Each wheel of a pool robot turns on a fixed plastic journal. This part goes between them, takes the wear, and can be replaced cheaply.

Measured from the plate on which the journal stands:

- Journal: 22.5 mm across at the plate, 22.05 mm at its end, 21.4 mm long.
- Two lugs at its foot, 4 mm wide and 1.1 mm high, reach out to 29.5 mm across. They are there to stop this part from turning.
- Wheel hub: from 1.5 to 21 mm, bore 26.8 mm narrowing to 26.4 mm. It must not rub on the plate.
- A retaining disc is screwed to the journal's end at 21.4 mm.
- Load: 80 N across the axis from the track's pull, at 35 rpm; up to 240 N for a moment, with the drive gear's push, if a driven track jams.
- Runs in pool water with fine sand, and is never greased.
- Yearly need: 160,000.

Water is the only lubricant here, so the bush is HDPE, which slides well wet and does not swell. The pressure is low: 80 N over 26.5 × 19.5 mm is 0.15 MPa, at a sliding speed of 0.05 m/s, and a jam's 240 N makes 0.5 MPa.

It is an injection moulded sleeve, 21.4 mm long, with a wall of about 1.9 mm. Its bore tapers with the journal and keeps 0.15 mm of play. Outside it tapers from 26.5 mm, which leaves the hub about 0.3 mm to run and to let sand wash through.

A flange, 32 mm across and 1.2 mm thick, keeps the hub off the plate. Two notches, 4.3 mm wide, drop over the lugs, so the wheel slides on the bush and the bush stays still on the journal. The flange and the end disc leave the hub 0.7 mm of end play.

CAD program (CadQuery, mm):

```python
"""Wheel bush."""

import math
import cadquery as cq

DRAFT = 0.6
HUB_D = 31
JOURNAL_D, BUSH_D, JOURNAL_END = 22.5, 26.5, 167.4
POD_X = 143.5
FRAME_T = 2.5


def lean(height, degrees=DRAFT):
    return abs(height) * math.tan(math.radians(degrees))


length = JOURNAL_END - POD_X - FRAME_T
bush_r = BUSH_D / 2
flange_r = (HUB_D + 1) / 2
bore_r = (JOURNAL_D + 0.15) / 2

bush = (
    cq.Workplane("XZ")
    .polyline([
        (bore_r, 0),
        (flange_r, 0),
        (flange_r, 1.2),
        (bush_r - lean(1.2), 1.2),
        (bush_r - lean(length), length),
        (bore_r - lean(length), length),
    ])
    .close()
    .revolve(360, (0, 0), (0, 1))
)

# notches for the lugs
notches = cq.Workplane("XY").box(HUB_D + 4, 4.3, 1.2, centered=(True, True, False))

result = bush.cut(notches)
```
